In a tap-off box, a 6 mm zinc-plated shaft lies on the steel floor and swings 9 degrees whenever a latch is worked by hand. Your part keeps it there and lets it turn without grease.

Measure from the floor's upper face, below the shaft's axis and midway along your part. The axis is 3 mm up. An M4 thread in the floor lies 9 mm from the axis, on the side of the box wall, whose face is at 18 mm. On the other side a plastic plate begins 6.9 mm from the axis.

Along the shaft, a latch lever has its face 8.2 mm from your middle and relies on your part to stop it drifting. In the other direction there are 9.3 mm to the plastic plate.

The weight of the hanging box presses the shaft onto the floor. What lifts it is the latch spring and its stop, together about 14 + 14 x 11 / 15 = 24 N. Four go into each box, 16,000 a year.

Since the floor already carries the hanging load, the bearing needs only a roof and two sides. I leave it open underneath, so it drops over the shaft after the levers are pinned on, and the floor closes it.

The slot is 6.2 mm wide and its round roof is 6.1 mm above the floor, which gives the shaft 0.1 mm above and on each side. The roof is 3.4 mm thick and the sides 2.9, ample for 24 N. Glass-filled polyamide runs dry on zinc-plated steel at such short, slow swings, and 16,000 a year pay for an injection mould.

The block is 16 mm long. That steadies the shaft and leaves 0.2 mm to the lever, so the end face also locates the latch along the box. It is 12 mm wide and stays 0.9 mm clear of the plastic plate.

One screw is enough: an 11 mm boss beside the bearing takes an M4 through a 4.5 mm hole and ends 3.5 mm from the box wall.

The model, in OpenSCAD:

```openscad
// Shaft saddle.

$fn = 96;

DRAFT = 0.6;
SHAFT_D = 6;
HUB_R = 6;
SADDLE_L = 16;
SADDLE_H = 9.5;
SADDLE_SCREW = 9;

slot = SHAFT_D + 0.2;
eps = 0.01;

// A moulded round block that narrows upward.
module round_pad(d, h) {
    cylinder(h = h, r1 = d / 2, r2 = d / 2 - h * tan(DRAFT));
}

// A moulded block with rounded corners that narrows upward.
module pad(length, width, h, r) {
    hull()
        for (x = [-1, 1], y = [-1, 1])
            translate([x * (length / 2 - r), y * (width / 2 - r), 0])
                round_pad(2 * r, h);
}

// The shaft's bearing, open to the floor.
module shaft_slot() {
    rotate([90, 0, 90])
        linear_extrude(SADDLE_L + 2 * eps, center = true) {
            translate([0, SHAFT_D / 2])
                circle(d = slot);
            translate([-slot / 2, -eps])
                square([slot, SHAFT_D / 2 + eps]);
        }
}

// A screw hole that narrows downward from the top.
module screw_hole(d) {
    slope = tan(DRAFT);
    translate([0, 0, -eps])
        cylinder(h = SADDLE_H + 2 * eps,
                 r1 = d / 2 - (SADDLE_H + eps) * slope,
                 r2 = d / 2 + eps * slope);
}

// z = 0 on the box floor, which closes the bearing; y points outward.
module shaft_saddle() {
    difference() {
        union() {
            pad(SADDLE_L, 2 * HUB_R, SADDLE_H, r = 1);
            translate([0, SADDLE_SCREW, 0])
                round_pad(11, SADDLE_H);
        }
        shaft_slot();
        translate([0, SADDLE_SCREW, 0])
            screw_hole(4.5);
    }
}

shaft_saddle();
```
